- Carries a bronze gear rim and drives a machine's shaft, which slides in from either end.
- Datum: the rim's middle plane on the axis.
- Machine shaft 50 mm, key 14 x 9, 110 to 200 mm long. To order, the same piece is bored for a 65 mm shaft with an 18 mm key.
- Rim: bore 132, web from z = -7 to 7, twelve M10 screws on a 168 circle, two 10 mm dowels midway between screws.
- Ball bearings: bore 110, width 28, inner faces at z = ±69.96, pushed on from the ends.
- Seals for 110 mm, from z = ±106 to ±118. Round the hub, the covers end at ±118.
- Peak: 2,000 N m both ways; 16.2 kN tangential and 5.9 kN radial at the rim, 2.1 kN axial.
- 30 rpm, oil up to 115 °C.
- 2,000 pieces a year.

The key decides the material. At 2,000 N m it pushes with 80 kN. A 200 mm key gives 123 MPa, a 110 mm one 238 MPa. GJS-600 yields at about 360 MPa and can be sand cast round a core, which saves boring out a solid bar.

Bore and keyway run right through the 246 mm length, so the keyway can be broached and either end takes the shaft. The mouths are recessed to 76 mm and notched 22 mm wide, which clears the larger bore and its key. Bored to 65 mm, 18 mm of iron remains over the keyway at the seals.

The seal lands are ground to 109.8 mm, 0.2 under the bearings' bore, so the bearings pass without scoring them. At 0.17 m/s they are left unhardened.

A flange 192 mm across and 20 mm thick backs the rim and takes its screws. The rim's seat is 132.1 mm, a press fit that centres it.

The model, in CadQuery:

```python
"""Hollow hub."""

import cadquery as cq

HUB_D = 110
BALL_W = 28
SEAL_RAMP = 4.5
HUB_NOSE_D = 104.6
RIM_M = 10
DOWEL_TIGHT = 9.98
LEAF, FINE_LEAF = 0.2, 0.05  # shims, added or left out to set the end play and to centre the wheel
SHIM = 2 * LEAF + 2 * FINE_LEAF
HUB_PLAY = 0.08
BEARING_GRIP = 0.02
EDGE = 0.5  # chamfer on the cut edges that a hand meets
HOUSING_W = 143
COVER_Y = HOUSING_W / 2 + SHIM
BEARING_Z = 26
BORE_D, KEYWAY_W, KEYWAY_DEPTH = 50, 14, 3.8
HUB_L, RECESS_D, RECESS_DEPTH, NOTCH_W, NOTCH_TO, NOTCH_R = 246, 76, 5, 22, 46, 3.5
HUB_WAIST_D, RIM_SEAT_D, HUB_FLANGE_D, HUB_FLANGE_T = 122, 132, 192, 20
LAND_D, LAND_L = HUB_D - 0.2, 23  # the bearings pass clear over the seal lands, which stay within h11
HUB_SHOULDER = COVER_Y + BEARING_Z - BALL_W - HUB_PLAY / 2
RIM_WEB_T = 14
RIM_CIRCLE = 168
RIM_SCREWS = 12
RIM_GRIP = 0.1


def both_ends(*corners):
    """The corners, followed by their mirror image in z = 0."""
    return [*corners, *[(d, -z) for d, z in reversed(corners)]]


def hub_outline():
    """Corners (diameter, z) of the hub's outside from the rim's end to the flange's."""
    seat, end, flange = HUB_D + BEARING_GRIP, HUB_L / 2, -RIM_WEB_T / 2
    ends = both_ends((HUB_NOSE_D, end), (LAND_D, end - SEAL_RAMP), (LAND_D, end - LAND_L), (seat, end - LAND_L - 1),
                     (seat, HUB_SHOULDER), (HUB_WAIST_D, HUB_SHOULDER))
    fit = RIM_SEAT_D + RIM_GRIP
    return [*ends[:6], (HUB_WAIST_D, 2 - flange), (fit - 2, 2 - flange), (fit, -flange), (fit, flange),
            (HUB_FLANGE_D, flange), (HUB_FLANGE_D, flange - HUB_FLANGE_T), (HUB_WAIST_D, flange - HUB_FLANGE_T), *ends[6:]]


floor = HUB_L / 2 - RECESS_DEPTH
mouths = both_ends((RECESS_D, HUB_L / 2), (RECESS_D, floor), (BORE_D + 2, floor), (BORE_D, floor - 1))
hub = (
    cq.Workplane("XZ")
    .polyline([(d / 2, z) for d, z in [*reversed(hub_outline()), *mouths]])
    .close()
    .revolve(360, (0, 0, 0), (0, 1, 0))
    .edges(cq.selectors.RadiusNthSelector(-1))
    .chamfer(EDGE)
)

keyway = cq.Workplane("XY").box(BORE_D / 2 + KEYWAY_DEPTH, KEYWAY_W, HUB_L, centered=(False, True, True))
notch_z = HUB_L / 2 - RECESS_DEPTH / 2
notches = (
    cq.Workplane("XY")
    .pushPoints([(NOTCH_TO / 2, 0, notch_z), (NOTCH_TO / 2, 0, -notch_z)])
    .box(NOTCH_TO, NOTCH_W, RECESS_DEPTH)
    .edges("|Z")
    .fillet(NOTCH_R)
)
hub = hub.cut(keyway).cut(notches)

end_faces = hub.faces("<Z or >Z").vals()
mouth_edges = [edge for face in end_faces for wire in face.innerWires() for edge in wire.Edges()]
hub = hub.newObject(mouth_edges).chamfer(EDGE)

hub = (
    hub.copyWorkplane(cq.Workplane("XY"))
    .polarArray(RIM_CIRCLE / 2, 0, 360, RIM_SCREWS)
    .hole(RIM_M)
    .polarArray(RIM_CIRCLE / 2, 180 / RIM_SCREWS, 360, 2)
    .hole(DOWEL_TIGHT)
)

result = hub
```
